- Mounts a customer's motor on the end of a coupling housing.
- Datum: drive axis, housing's end face z = 0, motor above.
- Housing: spigot 30.99 mm across, 2.5 mm high; four M5 socket screws on a 31 mm square pass down through it and clamp both pieces.
- Motor: 60 mm square, 36 mm pilot, M4 holes on a 50 mm square, shaft 8 mm across and 24 mm long.
- The shaft must fill a coupling hub that lies from z -9.5 to -1.5.
- Torque 0.6 N m, plus the motor's weight.
- A 25 mm lift shaft may stand 47.5 mm to one side.
- Dry clean-room air. Yearly need: 300.

The shaft's length limits the thickness: to reach z -9.5 with 24 mm, the motor's face can stand at 14.5 mm at most. I take 13.5 mm, and the shaft ends 1 mm past the hub.

The outline is the motor's own 60 mm square, which keeps 5 mm from the lift shaft. It is milled from 6061-T6 plate and anodised. Both pilot bores, 31 mm below and 36 mm above, come from one set-up with both hole patterns, so the motor follows the housing.

The M5 counterbores lie so close in that they cut into the pilot's wall at four places; the rest of it centres the motor. They are 8 mm deep, so a 5 mm head ends 3 mm down, level with the pilot's floor, and cannot touch the motor. The M4 holes are threaded right through.

The part in build123d (millimetres):

```python
"""Motor flange."""

from collections import namedtuple
from build123d import *

Thread = namedtuple("Thread", "d pitch core clear sink head key")  # sink: counterbore; head, key: ISO 4762
M4 = Thread(4, 0.7, 3.3, 4.5, 8, 7, 3)
M5 = Thread(5, 0.8, 4.2, 5.5, 10, 8.5, 4)
MOUTH = 0.4  # chamfer of tapped and reamed holes
LEAD_IN = 0.5  # chamfer of bores and pilots
HOUSING_SPIGOT_D = 31
HOUSING_BOLTS = 31  # square pattern
HOUSING_SINK = 8
FLANGE_W, FLANGE_T, FLANGE_CHAMFER = 60, 13.5, 1
MOTOR_BOLTS = 50  # 60 mm motor frame: M4 on a 50 square
MOTOR_PILOT, MOTOR_PILOT_DEPTH = 36, 3  # 60 mm motor frame: pilot 36 H7
SIDES = (-1, 1)
HOUSING_SCREWS = [(i * HOUSING_BOLTS / 2, j * HOUSING_BOLTS / 2) for i in SIDES for j in SIDES]
MOTOR_HOLES = [(i * MOTOR_BOLTS / 2, j * MOTOR_BOLTS / 2) for i in SIDES for j in SIDES]
UP, DOWN = Rot(0, 0, 0), Rot(180, 0, 0)  # the way that a face looks
HANGING = (Align.CENTER, Align.CENTER, Align.MAX)


def level(z, points, looks=UP):
    """Places at (x, y) on a level face."""
    return [Pos(x, y, z) * looks for x, y in points]


def bore(d, depth, lead_in=0.0):
    """A flat-bottomed hole under each current location."""
    Cylinder(d / 2, depth, align=HANGING, mode=Mode.SUBTRACT)
    if lead_in:
        Cone(d / 2, d / 2 + lead_in, lead_in, align=HANGING, mode=Mode.SUBTRACT)


def counterbored(thread, sink, through):
    bore(thread.clear, through)
    bore(thread.sink, sink)


with BuildPart() as flange:
    with BuildSketch() as outline:
        Rectangle(FLANGE_W, FLANGE_W)
        chamfer(outline.vertices(), FLANGE_CHAMFER)
    extrude(amount=FLANGE_T)
    chamfer(flange.edges().filter_by(Plane.XY), FLANGE_CHAMFER)
    with Locations(DOWN):  # centres on the housing
        bore(HOUSING_SPIGOT_D, FLANGE_T, LEAD_IN)
    with Locations((0, 0, FLANGE_T)):
        bore(MOTOR_PILOT, MOTOR_PILOT_DEPTH, LEAD_IN)
    with Locations(level(FLANGE_T, HOUSING_SCREWS)):
        counterbored(M5, HOUSING_SINK, FLANGE_T)
    with Locations(level(FLANGE_T, MOTOR_HOLES), level(0, MOTOR_HOLES, DOWN)):
        bore(M4.d, FLANGE_T, MOUTH)

result = flange.part
```
